Job: drive a winch drum's ring gear from the crank shaft, at a ratio between 4.0 and 4.5.

The ring gear has 55 teeth, module 2.5, 20 degree pressure angle, profile shift +0.3, and teeth thinned by 0.25 mm. It is 6 mm wide, and the centres are 86.5 mm apart.

The shaft's seat is 18 mm in diameter with two flats 14 mm apart. Measured from the shoulder at its end, the ring gear lies between 0.5 and 6.5 mm. A groove for a retaining ring starts at 7.6 mm. The gear floats 0.3 mm each way. On the shoulder's side, your part's face also runs against the end of a bronze bush, 20 mm inside and 26 mm outside, and so locates the shaft.

Torque is 33 N m at most, turned by hand, greased now and then, outdoors. 20,000 a year.

With 55 teeth on the wheel, 12 teeth give 4.58 and 14 give 3.93, so it has 13. Unshifted, 13 teeth would be undercut. A shift of +0.3 avoids that and brings the centres to 2.5 x (34 + 0.6) = 86.5 mm. The teeth are thinned by 0.25 mm, like the wheel's, which leaves backlash for a loosely guided drum.

The width is 7.5 mm. It fills the seat up to the ring's groove and overlaps the wheel at both sides, so the gear's own float doesn't narrow the mesh.

The bore is 18.15 mm with flats 14.15 mm apart. At 33 N m the flats' ends see about 205 MPa. Between bore and tooth roots 4.8 mm of metal remains.

The tooth force is about 2 kN on small teeth, so I use 16MnCr5, case-hardened to 58 HRC. The blank is cold-formed with a pierced hole, the flatted bore broached, and the teeth hobbed true to it. The roots are rounded. Zinc plating is followed by baking.

The model, in FreeCAD:

```python
"""Pinion."""

from math import acos, cos, degrees, pi, radians, sin, tan
import FreeCAD as App
import Part
from FreeCAD import Vector


def polar(radius, angle, about=Vector(0, 0, 0)):
    return about + Vector(radius * cos(radians(angle)), radius * sin(radians(angle)), 0)


MODULE = 2.5
PINION_TEETH = 13
PRESSURE_ANGLE = 20
SHIFT, BACKLASH, ROOT_R = 0.3, 0.25, 1  # both wheels are shifted out, and thinned by the backlash
PINION_T = 7.5
SLIP = 0.15
SEAT_D = 18
SEAT_FLATS = 14


def flatted(diameter, across, height):
    slab = Part.makeBox(2 * diameter, across, height, Vector(-diameter, -across / 2, 0))
    return Part.makeCylinder(diameter / 2, height).common(slab)


def spline(points):
    curve = Part.BSplineCurve()
    curve.interpolate(points)
    return curve


def toothed(teeth):
    """The outline of an involute wheel with a tooth on +x."""
    pitch, alpha = MODULE * teeth / 2, radians(PRESSURE_ANGLE)
    base, root, tip = pitch * cos(alpha), pitch + MODULE * (SHIFT - 1.25), pitch + MODULE * (SHIFT + 1)
    half = (MODULE * (pi / 2 + 2 * SHIFT * tan(alpha)) - BACKLASH) / (2 * pitch) + tan(alpha) - alpha
    rolls = [(r, acos(min(base / r, 1))) for r in (base + (tip - base) * k / 4 for k in range(5))]
    flank = [(r, degrees(half - tan(a) + a)) for r, a in rolls]

    # the root fillet lies between the radial foot of the flank and the straight root
    foot = flank[0][1]
    corner = 90 + (180 / teeth - foot) / 2
    reach = ROOT_R / tan(radians(corner / 2))
    middle = ROOT_R / sin(radians(corner / 2)) - ROOT_R  # from the sharp corner to the middle of the fillet

    outline = []
    for k in range(teeth):
        turn = 360 * k / teeth
        rising = [polar(r, turn - a) for r, a in flank]
        falling = [polar(r, turn + a) for r, a in reversed(flank)]
        start, end = polar(root, turn - foot), polar(root, turn + foot)
        fillet_in = [
            polar(reach, turn - foot - corner, start),
            polar(middle, turn - foot - corner / 2, start),
            polar(root + reach, turn - foot),
        ]
        fillet_out = [
            polar(root + reach, turn + foot),
            polar(middle, turn + foot + corner / 2, end),
            polar(reach, turn + foot + corner, end),
        ]
        outline += [
            Part.LineSegment(polar(root, turn - 180 / teeth), fillet_in[0]),
            Part.Arc(*fillet_in),
            Part.LineSegment(fillet_in[-1], rising[0]),
            spline(rising),
            Part.LineSegment(rising[-1], falling[0]),
            spline(falling),
            Part.LineSegment(falling[-1], fillet_out[0]),
            Part.Arc(*fillet_out),
            Part.LineSegment(fillet_out[-1], polar(root, turn + 180 / teeth)),
        ]
    return Part.Wire([curve.toShape() for curve in outline])


def pinion_hole():
    return flatted(SEAT_D + SLIP, SEAT_FLATS + SLIP, PINION_T)


wheel = Part.Face(toothed(PINION_TEETH)).extrude(Vector(0, 0, PINION_T))
result = wheel.cut(pinion_hole()).removeSplitter()
Part.show(result)
```
